In the accumulator that feeds our pressure intensifier, a free piston keeps nitrogen and oil apart. That piston is your job.

The accumulator stands upright, with oil below and gas above. Its steel barrel is honed to 100 mm, and 737 mm lie between the flat faces of foot and cap. Oil passes through a 28 mm hole in the middle of the foot. When the oil is drained, the piston lies on the foot with the gas pressing on it.

Each shot takes 1.54 litres, at up to 15.4 l/s, and the piston must follow at once. Pressure is up to 140 bar, and the oil runs at 30 to 55 °C. Leave the gas as much room as you can. Expect 200,000 shots a year on each machine; we need 60 pistons a year.

The piston has to start quickly: 15.4 l/s over 7,854 mm² is 2 m/s. So it should be light, and I turn it from 7075-T6 aluminium bar. A pocket 60 mm across and 90 mm deep, open to the gas, takes out 0.25 litres of metal and gives that room to the gas. About 0.66 litres of metal remain: 0.66 x 2.8 = 1.85 kg, against 5.2 kg in steel.

Aluminium grows about twice as much as the steel barrel when the oil warms up, and it must not rub on the bore. The body is therefore 99.7 mm across, 0.3 mm under the bore, and only two guide rings and the seal touch the barrel. The rings sit 94 mm apart, almost a full bore, so the piston can't tilt and jam. The seal's groove lies between them.

At 120 mm long the piston keeps a stroke of 617 mm, and a shot uses 1.54 l / 7,854 mm² = 196 mm. The closed end is 30 mm thick and bridges the foot's hole.

The part in CadQuery (millimetres):

```python
"""Boost piston."""

import cadquery as cq

EASY = 0.3
GUIDE_RING_T, GUIDE_RING_W = 1.5, 9.7  # a guide ring's groove
BOOST = dict(bore=100)
ACCUMULATOR_PISTON = 120
GAS_SEAL_AT, GAS_GUIDES = 30, (13, 107)  # on the accumulators' pistons


def ring(outer, inner, start, end):
    return cq.Workplane("XY", origin=(0, 0, start)).circle(outer / 2).circle(inner / 2).extrude(end - start)


def piston_groove(bore, level):
    """Housing for the seal ring, 100 x 90 x 7; it is 8 wide about the level."""
    return ring(bore + 2, bore - 10, level - 4, level + 4)


def guide_groove(bore, level):
    """Housing for a piston's guide ring."""
    return ring(bore + 2, bore - 2 * GUIDE_RING_T, level - GUIDE_RING_W / 2, level + GUIDE_RING_W / 2)


def accumulator_piston(row):
    p = (
        cq.Workplane("XY")
        .circle((row["bore"] - EASY) / 2)  # in warm oil it grows twice as much as its barrel
        .extrude(ACCUMULATOR_PISTON)
        .faces("<Z or >Z")
        .edges()
        .chamfer(2)
        .faces(">Z")
        .workplane(origin=(0, 0, ACCUMULATOR_PISTON))
        .hole(row["bore"] - 40, ACCUMULATOR_PISTON - 30)
        .cut(piston_groove(row["bore"], GAS_SEAL_AT))
    )
    for level in GAS_GUIDES:
        p = p.cut(guide_groove(row["bore"], level))
    return p


result = accumulator_piston(BOOST)
```
